The left part of a cutting machine's front needs a smooth cover 555 mm wide and 625 mm high. From its lower left corner, seen from the front: a post on the left and a tube on the right take M4 screws 17 mm behind the face, at heights of 82.5, 232.5, 392.5 and 542.5 mm. Frame tubes just inside its top and bottom take M5 screws 54 mm behind the face, at 100 and 450 mm across. A coloured strip 541 mm long shows from behind, at heights of 306 to 355 mm. A round badge sits at 297 across and 330 up, on four M5 screws on a 160 mm circle. Trolleys and boots will hit it, and it must be replaceable on site. 300 a year.

Damage is expected, so the panel should be cheap and separate from its neighbours. One blank of 2 mm DC01, laser-cut, folded on four sides and powder coated, does that. No screw that holds it shows from the front. Those at the sides are reached from behind, so the whole front comes off as one and the panel is unscrewed from it afterwards.

The flanges follow from the screws. The side ones are 28 mm deep and those at top and bottom 65, so each reaches 11 mm past its row of holes. They also stiffen the face.

The strip shows through a slot of 531 x 49 mm, which is 10 mm shorter than the strip, so 5 mm at each end stays hidden. Only 12 mm of face is left beside the slot at either end, and there the side flanges carry the panel across. The badge's four holes lie above and below the slot, in full metal.

The part in OpenSCAD (millimetres):

```openscad
// White panel, drawn where it stands in the machine: its lower left corner is at x = -1000, z = 110, its face at y = 0, and y runs to the rear.

$fn = 96;

SHEET = 2;
LEFT = -1075;
SKIRT = 110;
RIM = 735;
CORNER = 75;
RETURN = 28;
SILL = 65;
DIVIDER_X = -445;
STRIPE_Z = [416, 465];
FRONT_STRIPE = [-988, -457];
BADGE_X = -703;
BADGE_Z = 440;
FRAME_INSET = 54;
M4_CLEARANCE = 4.5;
M5_CLEARANCE = 5.5;
TOP_RAIL_X = [-900, -550];
SEAM_MID = (SKIRT + RIM) / 2;
SEAM_Z = [for (z = [-230, 80, -80, 230]) SEAM_MID + z];
SEAM_Y = 17;
BADGE_CIRCLE = 160;

PANEL_X = LEFT + CORNER;
WIDTH = DIVIDER_X - PANEL_X;
HEIGHT = RIM - SKIRT;
BEND = 2 * SHEET;  // outer radius; the inner radius is one thickness
eps = 1;

function arc(x, y, r, start, end, steps = 24) =
    [for (k = [0:steps]) let (a = start + (end - start) * k / steps) [x + r * cos(a), y + r * sin(a)]];

// Bent sheet: a web on y = 0 with a flange toward +y at each end.
module fold(width, flange, length) {
    linear_extrude(length)
        polygon(concat(
            [[0, flange]],
            arc(BEND, BEND, BEND, 180, 270),
            arc(width - BEND, BEND, BEND, 270, 360),
            [[width, flange], [width - SHEET, flange]],
            arc(width - BEND, BEND, BEND - SHEET, 360, 270),
            arc(BEND, BEND, BEND - SHEET, 270, 180),
            [[SHEET, flange]]
        ));
}

// A panel with flanges to the rear, relieved at its corners.
module pan() {
    translate([PANEL_X, 0, SKIRT + BEND])
        fold(WIDTH, RETURN, HEIGHT - 2 * BEND);
    translate([DIVIDER_X - BEND, 0, SKIRT])
        rotate([0, -90, 0])
            fold(HEIGHT, SILL, WIDTH - 2 * BEND);
}

difference() {
    pan();

    // stripe
    translate([FRONT_STRIPE[0], -eps, STRIPE_Z[0]])
        cube([FRONT_STRIPE[1] - FRONT_STRIPE[0], SHEET + 2 * eps, STRIPE_Z[1] - STRIPE_Z[0]]);

    // seam screws, through both side flanges
    for (z = SEAM_Z)
        translate([PANEL_X - eps, SEAM_Y, z])
            rotate([0, 90, 0])
                cylinder(d = M4_CLEARANCE, h = WIDTH + 2 * eps);

    // frame screws, through the top and bottom flanges
    for (x = TOP_RAIL_X)
        translate([x, FRAME_INSET, SKIRT - eps])
            cylinder(d = M5_CLEARANCE, h = HEIGHT + 2 * eps);

    // badge screws
    for (a = [45:90:315])
        translate([BADGE_X + BADGE_CIRCLE / 2 * cos(a), SHEET + eps, BADGE_Z + BADGE_CIRCLE / 2 * sin(a)])
            rotate([90, 0, 0])
                cylinder(d = M5_CLEARANCE, h = SHEET + 2 * eps);
}
```
